A small energy chain rises beside a feeder's ram, and its standing end has to be held off the carriage's side plate. The datum is the point on that plate's outer face in line with the chain bracket's seating face, at the bracket's mid height.

The side plate has two M6 threads, 17 mm to the rear and 22 mm above and below the datum. The chain's end bracket seats square to the plate. Its middle is 30 mm out, it is 36 mm wide in that direction, and its two M5 inserts lie 12 mm above and below mid height.

Chain and leads tug with up to 50 N in any direction, at every stroke. Oil mist. 12 a year.

Two faces at a right angle, one on the plate and one for the chain: that is a bent angle. Laser-cut and folded DC01 needs no tool at 12 a year.

The chain's leg is 48 mm long, which ends level with the chain bracket. The bracket's foot begins 12 mm out, beyond the bend's 6 mm outside radius, so it sits flat. The other leg is 29 mm long. Its holes' middles lie 12 mm from the edge, and the M6 heads clear the bend.

At 3 mm thick and 70 mm wide, 50 N across the leg gives 50 × 27 / 105 = 13 MPa, low enough for a load that returns with every stroke. The width also leaves 13 mm beyond the middle of each M6 hole. Holes of 6.6 and 5.5 mm give the fitter a little room to line up the chain.

CAD program (FreeCAD, mm):

```python
"""Cheek chain bracket. The origin is the brief's datum; x runs to the rear, y up, and z out from the side plate."""

import math
import FreeCAD as App
import Part
from FreeCAD import Vector

RAM_MID = 170
CHEEK_T = 15
CHEEK_GAUGE = 195
LIFT_CHAIN = (36, 32, 18, 24)
LIFT_CHAIN_AT = (-26, 35)
CHAIN_BRACKET_T, CHAIN_BRACKET_H, CHAIN_BRACKET_SCREWS, CHAIN_BRACKET_HOLES, CHAIN_SCREWS = 3, 70, 44, 17, 24
CLEAR = {4: 4.5, 5: 5.5, 6: 6.6, 8: 9, 10: 11, 12: 13.5, 16: 17.5}
X, Z = Vector(1, 0, 0), Vector(0, 0, 1)


def row(count, pitch, middle=0):
    return [middle + (k - (count - 1) / 2) * pitch for k in range(count)]


def drill(shape, points, out, d, depth):
    """Holes from the face that looks along out."""
    return shape.cut([Part.makeCylinder(d / 2, depth, Vector(*p), -out) for p in points])


def bent(length, height, thickness, width):
    """A strip folded to an angle, its outer faces on x = 0 and z = 0, with an inside radius of one thickness."""
    t, y = thickness, -width / 2
    r = 2 * t  # outside radius; both arcs share the centre (r, r)

    def on_bend(radius):
        return Vector(r - radius * math.cos(math.pi / 4), y, r - radius * math.sin(math.pi / 4))

    profile = Part.Wire([
        Part.LineSegment(Vector(length, y, 0), Vector(r, y, 0)).toShape(),
        Part.Arc(Vector(r, y, 0), on_bend(r), Vector(0, y, r)).toShape(),
        Part.LineSegment(Vector(0, y, r), Vector(0, y, height)).toShape(),
        Part.LineSegment(Vector(0, y, height), Vector(t, y, height)).toShape(),
        Part.LineSegment(Vector(t, y, height), Vector(t, y, r)).toShape(),
        Part.Arc(Vector(t, y, r), on_bend(t), Vector(r, y, t)).toShape(),
        Part.LineSegment(Vector(r, y, t), Vector(length, y, t)).toShape(),
        Part.LineSegment(Vector(length, y, t), Vector(length, y, 0)).toShape(),
    ])
    return Part.Face(profile).extrude(Vector(0, width, 0))


def chain_bracket(reach):
    """An angle whose leg carries an end of the lift chain."""
    angle = bent(CHAIN_BRACKET_HOLES + 12, reach + LIFT_CHAIN[0] / 2, CHAIN_BRACKET_T, CHAIN_BRACKET_H)
    angle = drill(angle, [(CHAIN_BRACKET_HOLES, y, CHAIN_BRACKET_T) for y in row(2, CHAIN_BRACKET_SCREWS)], Z, CLEAR[6], CHAIN_BRACKET_T)
    angle = drill(angle, [(CHAIN_BRACKET_T, y, reach) for y in row(2, CHAIN_SCREWS)], X, CLEAR[5], CHAIN_BRACKET_T)
    return angle


CHEEK_REACH = RAM_MID - (CHEEK_GAUGE + CHEEK_T) / 2 - LIFT_CHAIN_AT[1]


def make_cheek_chain_bracket():
    return chain_bracket(CHEEK_REACH)


result = make_cheek_chain_bracket()
Part.show(result)
```
